This is the visible frame of a flush electrical panel, screwed over a box in an indoor wall. Datum: its middle, on the front of the edge that lies on the wall; Y up, Z toward the user.

Behind it the box measures 360 x 615 mm, and its edge must be hidden by at least 15 mm all round. The frame may be up to 450 x 750 mm and may stand 10 mm off the wall.

A door of 238.6 x 438.6 mm, with corners of 7.3 mm radius, closes into it. The door hangs on two pins on the line X 118.5, centred at Y ±158.5, in knuckles 4.3 mm across and 20 mm long that are welded behind the frame. A tray is spot-welded behind it too, on flanges that reach X ±132 and Y ±231.5. An earth stud is welded behind at (−130, −257.5).

Yearly need: 5,000, painted.

A flat plate of this size would drum and show every wave of the wall. I press it from 1.5 mm DC01 as a shallow dish: a 6 mm rim lies on the wall, a 45° slope rises 4 mm, and the rest is one flat field. The step stiffens all four edges, and the face stands only 5.5 mm off the wall.

At 400 x 655 mm it covers the box's edge by 20 mm a side. The opening is 240 x 440 mm with 8 mm corners, which leaves the door an even gap of 0.7 mm. Round it the field is flat, so the tray's flanges get a weld strip about 12 mm wide.

Each knuckle passes through a notch in the opening's right edge. The notch reaches 3.5 mm from the pin's axis and is 20.5 mm long, enough for a 20 mm knuckle.

A press forms the rim, trims it and pierces the opening. Powder coat follows once everything is welded on.

The model, in CadQuery:

```python
"""Trim."""

from math import atan2, degrees, tan
import cadquery as cq

TRIM_T = 1.5
TRIM_W, TRIM_H, TRIM_CORNER = 400, 655, 14
TRIM_RIM, TRIM_SLOPE, TRIM_RISE, TRIM_FIELD_CORNER = 6, 4, 4, 7
PRESS_RADIUS = 3
OPENING_W, OPENING_H, OPENING_CORNER = 240, 440, 8
HINGE_X, HINGE_SPAN, HINGE_LONG, HINGE_PLAY = 118.5, 317, 20, 0.5
HINGE_NOTCH_TRIM = 3.5
HINGE_NOTCH_CORNER = 1.5
SIDES = (-1, 1)


def rounded(wide, high, radius):
    """A centred rectangle with rounded corners."""
    return cq.Sketch().rect(wide, high).vertices().fillet(radius).reset()


def dish(under):
    """All that lies behind the pressed panel's face, or behind a layer so far under that face."""
    lean = atan2(TRIM_RISE, TRIM_SLOPE)
    inset = TRIM_RIM + under * tan(lean / 2)
    foot = (
        cq.Workplane("XY", origin=(0, 0, -under))
        .placeSketch(
            rounded(
                TRIM_W - 2 * inset,
                TRIM_H - 2 * inset,
                TRIM_FIELD_CORNER + TRIM_SLOPE + TRIM_RIM - inset,
            )
        )
        .extrude(TRIM_RISE, taper=90 - degrees(lean))
    )
    level = cq.selectors.BoxSelector(
        (-TRIM_W / 2, -TRIM_H / 2, -under - 0.1), (TRIM_W / 2, TRIM_H / 2, -under + 0.1)
    )
    return (
        cq.Workplane("XY", origin=(0, 0, -3 * TRIM_T))
        .rect(2 * TRIM_W, 2 * TRIM_H)
        .extrude(3 * TRIM_T - under)
        .union(foot)
        .edges(level)
        .fillet(PRESS_RADIUS + under)
        .faces(">Z")
        .edges()
        .fillet(PRESS_RADIUS + TRIM_T - under)
    )


HINGES_Y = [side * HINGE_SPAN / 2 for side in SIDES]

# A pressed panel: its rim's face lies at Z = 0, and its field stands out.
blank = (
    cq.Workplane("XY")
    .placeSketch(rounded(TRIM_W, TRIM_H, TRIM_CORNER))
    .extrude(TRIM_CORNER, both=True)
)
trim = dish(0).cut(dish(TRIM_T)).intersect(blank)

opening = (
    cq.Workplane("XY")
    .placeSketch(rounded(OPENING_W, OPENING_H, OPENING_CORNER))
    .extrude(TRIM_RISE)
)
for y in HINGES_Y:
    notch = (
        cq.Workplane("XY", origin=(HINGE_X, y, 0))
        .placeSketch(rounded(2 * HINGE_NOTCH_TRIM, HINGE_LONG + HINGE_PLAY, HINGE_NOTCH_CORNER))
        .extrude(TRIM_RISE)
    )
    opening = opening.union(notch)

result = trim.cut(opening)
```
